Wheel and output shaft of a servo, 200,000 a year. Zero height is the underside of the lower bearing.

- Bearings, 6 × 10 × 2.5 mm: the lower sits on a fixed stub, from 0 to 2.5; the upper's outer ring is in the case, from 9.0 to 11.5.
- Driving pinion, 10.8 mm away: 9 teeth, module 0.6, 25°, shift +0.25, from 0 to 5.6. Above it, up to 8.6, a wheel comes within 3.52 mm of our axis. Ratio 3:1.
- Case wall: radius 8.7.
- Potentiometer shaft from below: 3 mm, flats 1.8 apart from 2.5 to 5.9.
- Arm: standard 25-tooth spline, 5.9 over 5.3 mm, from 12.2 to 16.4; held by a 2.6 × 8 tapping screw, head seated at 17.4.
- Stops: case ribs above 5.6, from radius 5.2 outward, faces at ±65° from the pinion's direction. Travel ±90°, stop at ±102°.

Jam torque 0.39 N m, 20 N side pull on the arm; greased, 60 °C.

One acetal moulding makes wheel, shaft, stop and spline, so no joint in the torque path can slip. Teeth, lug and spline share a mould half.

The 27-tooth wheel is 17.0 mm over the tips and 5 mm thick, about as large as the wall allows. The lower bearing presses into its underside, in a 9.95 mm seat; the upper slides over the spline onto a 6.05 mm journal. The 6.7 mm hub between them passes the neighbouring wheel with about 0.17 mm.

The potentiometer's slot is 1.77 mm wide, 0.03 mm tight on the flats, so it adds no play. It is 3.6 mm long, which leaves the shaft free along the flats, so that a mismatch of the two axes in that direction does no harm.

The lug points away from the pinion at mid travel. Stopping at 102° against faces at 65° leaves 180 − 102 − 65 = 13° each side, so it is 26° wide.

The spline's core, bored for the screw, sees about 14 MPa in torsion at 0.39 N m.

The part in build123d (millimetres):

```python
"""Output gear."""

from collections import namedtuple
from math import acos, cos, pi, radians, sin, tan
from build123d import *

DRAFT, DEEP_DRAFT = 1, 0.5
LEAD_IN = 0.3
ROOT_R = 0.4
PRESS_FIT = 0.05
Mesh = namedtuple("Mesh", "module pinion wheel shift pressure addendum backlash pinion_clearance wheel_clearance")
MESH_4 = Mesh(0.6, 9, 27, 0.25, 25, 0.95, 0.12, 0.3, 0.25)
PINION_THINNING = 0.03  # each pinion's part of the backlash; the wheel, whose tips are broader, takes the rest
END_FLOAT = 0.1
WHEEL_GAP = 0.6
GEAR_1_Z = 22.5
GEAR_1_H = 3.3
GEAR_3_Z, GEAR_3_COLLAR, GEAR_3_FACE, GEAR_TOP = GEAR_1_Z + GEAR_1_H + END_FLOAT, 0.2, 3, 34.7
UNDER_WHEEL = GEAR_TOP - GEAR_3_FACE - WHEEL_GAP  # top of the output wheel, a gap below the neighbouring wheel
OUTPUT_Z, OUTPUT_HUB_D = GEAR_3_Z + GEAR_3_COLLAR, 6.7
OUTPUT_FACE = UNDER_WHEEL - OUTPUT_Z
SPLINE_D, SPLINE_ROOT_D, SPLINE_TEETH, SPLINE_FOOT, SPLINE_TIP = 5.9, 5.3, 25, 38.3, 42.5  # standard 25T servo spline
BEARING_BORE, BEARING_D, BEARING_W = 6, 10, 2.5  # MR106
OUTER_RING_BORE = 8.8
UPPER_BEARING_Z = 35.1
RING_RELIEF = 0.25
LUG_R, LUG_H, LUG_ANGLE = 7, 2.6, 26
HORN_ANGLE = 45
HORN_SEAT = 43.5
HORN_SCREW_L = 8
HORN_SCREW_PILOT = 2.05
POT_FLATS = 1.8
POT_SHAFT_TOP = 32
POT_SLOT_L, POT_SLOT_GRIP, POT_SLOT_TOP = 3.6, 0.03, POT_SHAFT_TOP + 0.5  # the output gear grips the flats and leaves the shaft free along them
ON_BASE = (Align.CENTER, Align.CENTER, Align.MIN)
HANGING = (Align.CENTER, Align.CENTER, Align.MAX)


def level(z):
    return Plane.XY.offset(z)


def polar(r, angle):
    return r * cos(angle), r * sin(angle)


def drafted(outline, to, draft=DRAFT):
    """A level outline drawn up or down to height `to`, narrowing by its draft."""
    solids = []
    for face in outline.faces():
        z = face.center().Z
        solid = Solid.extrude_taper(face if face.normal_at().Z > 0 else -face, (0, 0, abs(to - z)), draft)
        solids.append(solid if to > z else solid.mirror(level(z)))
    return Part(solids)


def gear_outline(z, mesh, teeth, shift, thinning, clearance, turn):
    """Involute teeth with round roots, thinned for backlash; `turn` is the first tooth's place, in pitches from +x."""
    module, pressure, pitch = mesh.module, radians(mesh.pressure), 2 * pi / teeth
    pitch_r = module * teeth / 2
    base_r, tip_r, root_r = pitch_r * cos(pressure), pitch_r + module * (mesh.addendum + shift), pitch_r - module * (mesh.addendum + clearance - shift)
    foot_r = max(base_r, root_r + module / 4)
    base_half = (pi / 2 + 2 * shift * tan(pressure) - thinning / module) / teeth + tan(pressure) - pressure
    radii = [foot_r + (tip_r - foot_r) * share for share in (0, 0.15, 0.4, 0.7, 1)]
    flank = [(r, base_half - tan(acos(base_r / r)) + acos(base_r / r)) for r in radii]
    with BuildSketch(level(z)) as outline:
        with BuildLine():
            for k in range(teeth):
                middle = (k + turn) * pitch
                rising = [polar(r, middle - half) for r, half in flank]
                falling = [polar(r, middle + half) for r, half in flank[::-1]]
                Spline(rising)
                ThreePointArc(rising[-1], polar(tip_r, middle), falling[0])
                Spline(falling)
                ThreePointArc(falling[-1], polar(root_r, middle + pitch / 2), polar(foot_r, middle + pitch - flank[0][1]))
        make_face()
    return outline.sketch


def wheel_outline(z, mesh, turn):
    return gear_outline(z, mesh, mesh.wheel, -mesh.shift, mesh.backlash - PINION_THINNING, mesh.wheel_clearance, turn)


def ring_edge(part, z, d):
    """The circular edge at height z whose diameter is nearest to d."""
    rings = part.edges().filter_by(GeomType.CIRCLE).filter_by_position(Axis.Z, z - 0.01, z + 0.01).filter_by(lambda edge: edge.is_closed)
    return min(rings, key=lambda edge: abs(2 * edge.radius - d))


def spline_outline(z, play, angle):
    """The serration of the output shaft, with a tooth at `angle`."""
    pitch = 2 * pi / SPLINE_TEETH
    tooth = [(SPLINE_ROOT_D, -0.42), (SPLINE_D, -0.1), (SPLINE_D, 0.1), (SPLINE_ROOT_D, 0.42)]
    with BuildSketch(level(z)) as outline:
        Polygon([polar(d / 2 + play, radians(angle) + (k + share) * pitch) for k in range(SPLINE_TEETH) for d, share in tooth], align=None)
    return outline.sketch


def flatted_outline(z, d, across):
    """A disc with two flats: the potentiometer's shaft, or the slot that takes it."""
    with BuildSketch(level(z)) as outline:
        Circle(d / 2)
        Rectangle(2 * d, across, mode=Mode.INTERSECT)
    return outline.sketch


def discs(z, d, places=((0, 0),)):
    with BuildSketch(level(z)) as outline:
        with Locations(*places):
            Circle(d / 2)
    return outline.sketch


def lead_in(d, at, into, size=LEAD_IN):
    """The cone that chamfers the mouth of a bore, which runs up (1) or down (-1) from there."""
    return Solid.make_cone(d / 2 + size, d / 2 - size, 2 * size, Plane(origin=at, z_dir=(0, 0, into)))


def seat(d, mouth, floor, x=0, y=0, size=LEAD_IN):
    """A plain bore with a lead-in at its mouth."""
    with BuildPart() as bore:
        extrude(discs(mouth, d, [(x, y)]), floor - mouth)
        add(lead_in(d, (x, y, mouth), 1 if floor > mouth else -1, size))
    return bore.part


shoulder, foot, tip = (z - OUTPUT_Z for z in (UPPER_BEARING_Z, SPLINE_FOOT, SPLINE_TIP))
slot_mouth, slot_w = BEARING_W + RING_RELIEF, POT_FLATS - POT_SLOT_GRIP
with BuildPart() as spline:
    extrude(spline_outline(foot, 0, HORN_ANGLE), tip - foot)
    with Locations((0, 0, tip)):
        Cone(SPLINE_D / 2 - 0.4 + tip, SPLINE_D / 2 - 0.4, tip, align=HANGING, mode=Mode.INTERSECT)
with BuildPart() as gear:
    extrude(wheel_outline(0, MESH_4, 0), OUTPUT_FACE)
    add(drafted(discs(OUTPUT_FACE, OUTPUT_HUB_D), shoulder, DEEP_DRAFT))
    fillet(ring_edge(gear, OUTPUT_FACE, OUTPUT_HUB_D), ROOT_R)
    # journal of the upper bearing, which passes over the spline and down a lead-in
    extrude(discs(shoulder, BEARING_BORE + PRESS_FIT), BEARING_W)
    with Locations((0, 0, shoulder + BEARING_W)):
        Cone((BEARING_BORE + PRESS_FIT) / 2, SPLINE_D / 2 + 0.01, foot - shoulder - BEARING_W, align=ON_BASE)
    add(spline)
    # stop lug, away from the train at mid travel
    with BuildSketch(level(OUTPUT_FACE)):
        Polygon((0, 0), polar(2 * LUG_R, radians(180 - LUG_ANGLE / 2)), polar(2 * LUG_R, radians(180 + LUG_ANGLE / 2)), align=None)
        Circle(LUG_R, mode=Mode.INTERSECT)
    extrude(amount=LUG_H)
    # seat of the lower bearing, parallel slot for the potentiometer's flats, pilot hole of the horn screw
    add(seat(BEARING_D - PRESS_FIT, 0, BEARING_W), mode=Mode.SUBTRACT)
    extrude(discs(BEARING_W, OUTER_RING_BORE - 0.2), RING_RELIEF, mode=Mode.SUBTRACT)
    extrude(flatted_outline(slot_mouth, POT_SLOT_L, slot_w), POT_SLOT_TOP - OUTPUT_Z - slot_mouth, mode=Mode.SUBTRACT)
    chamfer(gear.faces().filter_by(Plane.XY).filter_by_position(Axis.Z, slot_mouth - 0.01, slot_mouth + 0.01)[0].inner_wires().edges(), LEAD_IN)
    add(drafted(discs(tip, HORN_SCREW_PILOT), HORN_SEAT - HORN_SCREW_L - 0.6 - OUTPUT_Z, DEEP_DRAFT), mode=Mode.SUBTRACT)
    add(lead_in(HORN_SCREW_PILOT, (0, 0, tip), -1), mode=Mode.SUBTRACT)

result = gear.part
```
